A 330 kg truck battery, 212 mm wide and 1,204 mm long, rolls in and out sideways. This part carries the rollers under one of its long edges.

- Rollers: five bought cam followers, 26 mm diameter, M10 x 1 studs 23 mm long, 260 mm apart about the middle. Their axes lie 20 mm above the deck.
- Deck: M8 threads at ±130 and ±390 mm from the middle, on the part's centre line.
- A lock plate closes each end, 602.5 mm from the middle. Its M8 screw enters 15 mm above the deck.
- Load: with the battery half out, up to 1.6 kN on one end roller.
- The part must pass a side opening 222 mm wide together with its twin; their centre lines are 170 mm apart.
- Needed: 400 a year.

Everything here is a hole in a straight bar, so the part is sawn from 40 x 30 mm S235 flat and drilled.

The height follows from the rollers. Their tops stand 20 + 13 = 33 mm above the deck, so a 30 mm bar leaves the battery 3 mm clear. The 40 mm width takes the 23 mm studs. Only their last 12 mm are threaded, though: the 11 mm next to the roller are a plain 10 mm shank, which won't enter an M10 x 1 thread. So each hole is bored 10 H7, 13 mm deep from the side that faces the twin, and tapped M10 x 1 beyond; 10 mm of thread holds. The twin is the same part, turned end for end. With centre lines 170 mm apart, the two bars measure 210 mm over their outer faces and pass the 222 mm opening.

The bar is 1,205 mm long, so both lock plates bear on its ends. Each end has an M8 thread 22 mm deep.

The deck screws are countersunk from above, because the battery passes 3 mm over them. They sit midway between rollers, 130 mm from each, so no two holes meet.

CAD program (CadQuery, mm):

```python
"""Battery rail. Along z from one end; y points down from the bar's mid-height, 15 above the deck. The rollers are screwed into its inner side."""

import cadquery as cq

DECK_Z = 470
DECK_T = 30
DECK_TOP = DECK_Z + DECK_T
BATTERY_Y = 602
RAIL_W = 40
RAIL_H = 30
RAIL_BOLT_YS = (-390, -130, 130, 390)
FOLLOWER_Z = DECK_TOP + 20
FOLLOWER_YS = range(-520, 521, 260)
LOCK_Y = BATTERY_Y + 0.5
CLEAR = {3: 3.4, 4: 4.5, 5: 5.5, 6: 6.6, 8: 9, 10: 11, 12: 13.5, 16: 17.5, 20: 22}

rail = (
    cq.Workplane("XY")
    .box(RAIL_W, RAIL_H, 2 * LOCK_Y, centered=(True, True, False))
    .faces("<Z").workplane().hole(8, 22)
    .faces(">Z").workplane().hole(8, 22)
)

# 10 H7 for 13 from the inner side, M10 x 1 beyond; threads are drawn at their full diameter
followers = (
    cq.Workplane("YZ", origin=(-RAIL_W / 2, DECK_TOP + RAIL_H / 2 - FOLLOWER_Z, LOCK_Y))
    .pushPoints([(0, y) for y in FOLLOWER_YS])
    .circle(10 / 2)
    .extrude(RAIL_W)
)
rail = rail.cut(followers)

# For ISO 10642 heads
rail = (
    rail.copyWorkplane(cq.Workplane("XZ", origin=(0, -RAIL_H / 2, LOCK_Y)))
    .pushPoints([(0, y) for y in RAIL_BOLT_YS])
    .cskHole(CLEAR[8], 2 * 1.12 * 8, 90)
)

result = rail
```
